A small air valve levels a floating lab table. This part closes its housing from below and guides the poppet inside. Heights count up from the housing's underside.
- Housing: thread M16 x 1 from 1.15 to 8 mm, then a room 15 mm in diameter. Round the mouth is a recess, 20 mm in diameter and 1.15 mm deep, for an O-ring 16 x 1.5.
- Supply air enters the room from the side between 8.7 and 11.3 mm and must flow freely.
- Poppet: 11 mm head with a stem 5.9 mm in diameter and 6.5 mm long below it. The head's underside moves between 12.7 mm (shut) and 10 mm, and must not be stopped within that range.
- Poppet spring: 5.5 mm outside, 8.2 mm long under the stem when shut.
- Four screw heads, 7 mm in diameter and 4 mm high, sit on the underside, 16.3 mm from the axis. They stay in place when this part is removed.
- Pressure up to 6.9 bar on the 20 mm recess: 314 x 0.69 = 217 N.
- Yearly need: 450.

The cap has to seal, hold 217 N and guide the poppet, all on one axis, so it is a single piece turned from 6061-T6 and anodised black.

Its 24 mm head lands on metal outside the 20 mm recess, so the recess alone sets the O-ring's squeeze. The screw heads are only 0.8 mm away and leave no room for a wrench. Two blind 3 mm holes in the face take a pin spanner instead.

The M16 x 1 thread ends at 6.5 mm, below the supply hole, and has about four full turns. A 14.6 mm neck under it lets the threading tool run out. Above the thread a 10 mm nose leaves a 2.5 mm ring for the air to flow round.

The nose ends at 9.5 mm, half a millimetre below the poppet's lowest position. Its 6 mm pocket guides the stem with 0.1 mm of play and goes down to 2 mm below the datum, which gives the spring its 8.2 mm. Two millimetres of metal remain beneath.

The part in FreeCAD (millimetres):

```python
"""Valve cap."""

from math import radians, tan
import FreeCAD as App
import Part
from FreeCAD import Vector

BREAK = 0.5
POINT = tan(radians(31))  # a drill's point is this much of its radius long
PLUG_THREAD = 16
PLUG_D, PLUG_T, PLUG_PCD, PLUG_PIN_D, PLUG_PIN_H = 24, 4, 17, 3, 2
PLUG_NECK, PLUG_NECK_L, PLUG_L, PLUG_NOSE_D, PLUG_NOSE_Z, POCKET_D, POCKET_Z = 14.6, 2, 6.5, 10, 9.5, 6, -2


def boss(d, z0, z1):
    """A cylinder on the z axis, between two heights."""
    return Part.makeCylinder(d / 2, z1 - z0, Vector(0, 0, z0))


def drilled(part, d, depth, place):
    """A blind hole with its point, up into the part from the given place."""
    part = part.cut(Part.makeCylinder(d / 2, depth, place))
    return part.cut(Part.makeCone(d / 2, 0, d / 2 * POINT, place + Vector(0, 0, depth)))


def rim(part, d, z):
    """The round edge of that diameter and height about the z axis."""
    return [e for e in part.Edges if isinstance(e.Curve, Part.Circle)
            and abs(2 * e.Curve.Radius - d) + (e.Curve.Center - Vector(0, 0, z)).Length < 0.01]


cap = boss(PLUG_D, -PLUG_T, 0).multiFuse([
    boss(PLUG_NECK, 0, PLUG_NECK_L),
    boss(PLUG_THREAD, PLUG_NECK_L, PLUG_L),
    boss(PLUG_NOSE_D, PLUG_L, PLUG_NOSE_Z),
]).removeSplitter()
cap = cap.cut(boss(POCKET_D, POCKET_Z, PLUG_NOSE_Z))
cap = cap.makeChamfer(BREAK, rim(cap, PLUG_THREAD, PLUG_L) + rim(cap, PLUG_D, -PLUG_T))
for x in (PLUG_PCD / 2, -PLUG_PCD / 2):
    cap = drilled(cap, PLUG_PIN_D, PLUG_PIN_H, Vector(x, 0, -PLUG_T))

result = cap
Part.show(result)
```
